The drive that turns a robot's forearm is a drum 66 mm across which ends 81 mm from its output face, followed by a 60 mm neck up to 94 mm; it needs a cover that hides both and carries no load. At the output face a wrist piece 70 mm across turns, 24.5 mm from it the drum has three M3 threads at 120°, and at 76 mm a 6 mm cable, already connected, comes out of its side, diametrically opposite one of these threads. The cover goes on from the output end, must pass between two arm struts 82.5 mm apart, and is needed four times a year.

A cover round a drum is a turned part, and without load 6061-T6 is enough.

The bore is 66.1 mm, so it slides over the drum. The shell runs from 1 mm to 93 mm, which leaves a running gap to the wrist and hides the neck.

At the wrist end it is 70 mm across, flush with the piece that turns there, and the wall is just under 2 mm. That is too thin to sink a screw head in. The outside therefore grows to 73 mm where the three countersunk M3 screws sit, and the wall there is 3.4 mm. It swells on to 79 mm toward the elbow, 1.75 mm short of each strut.

A 9 mm slot, open at the elbow end, lets the shell slide past the connected cable. The piece is tumbled before it is anodised.

The part in CadQuery (millimetres):

```python
"""Forearm shell."""

import cadquery as cq

LEAD = 0.5  # lead-in chamfer of bores, spigots and seats

# Elbow drive: its z axis runs inward from the output hub's face
ELBOW_D = 66  # housing
ELBOW_WASHER = 17.5
ELBOW_LENGTH = 81
ELBOW_LEAD = 76  # its cable

FOREARM_D = 73
ELBOW_NECK = 13

SCREW = 3
CLEAR = 3.4
GRIP = (FOREARM_D - ELBOW_D) / 2 - 0.5  # what the screw clamps

top, end = ELBOW_LENGTH + ELBOW_NECK - 1, 1
bore = (ELBOW_D + 0.1) / 2

cone = (
    cq.Workplane("XZ")
    .polyline([
        (bore, end + LEAD),
        (bore + LEAD, end),
        ((FOREARM_D - 3) / 2, end),
        (FOREARM_D / 2, 25),
        ((FOREARM_D + 4) / 2, 60),
        ((FOREARM_D + 6) / 2, top - 8),
        ((FOREARM_D + 4) / 2, top - 2),
        (FOREARM_D / 2, top),
        (bore + LEAD, top),
        (bore, top - LEAD),
    ])
    .close()
    .revolve(360, (0, 0), (0, 1))
)

# Countersunk clearance holes
seat = (FOREARM_D - 1) / 2
screw_hole = (
    cq.Workplane("XY", origin=(0, 0, ELBOW_WASHER + 7))
    .polyline([
        (seat + 1, 0),
        (seat + 1, 1.12 * SCREW + 1),
        (seat + CLEAR / 2 - 1.12 * SCREW, CLEAR / 2),
        (seat - GRIP - 0.3, CLEAR / 2),
        (seat - GRIP - 0.3, 0),
    ])
    .close()
    .revolve(360, (0, 0), (1, 0))
)
for angle in (0, 120, 240):
    cone = cone.cut(screw_hole.rotate((0, 0, 0), (0, 0, 1), angle))

# open at the top, so that it slides past the drive's lead
slot = (
    cq.Workplane("YZ", origin=(-FOREARM_D, 0, 0))
    .center(0, ELBOW_LEAD + 17.5)
    .rect(9, 45)
    .extrude(FOREARM_D)
    .edges("|X")
    .fillet(4.4)
)
cone = cone.cut(slot)

result = cone
```
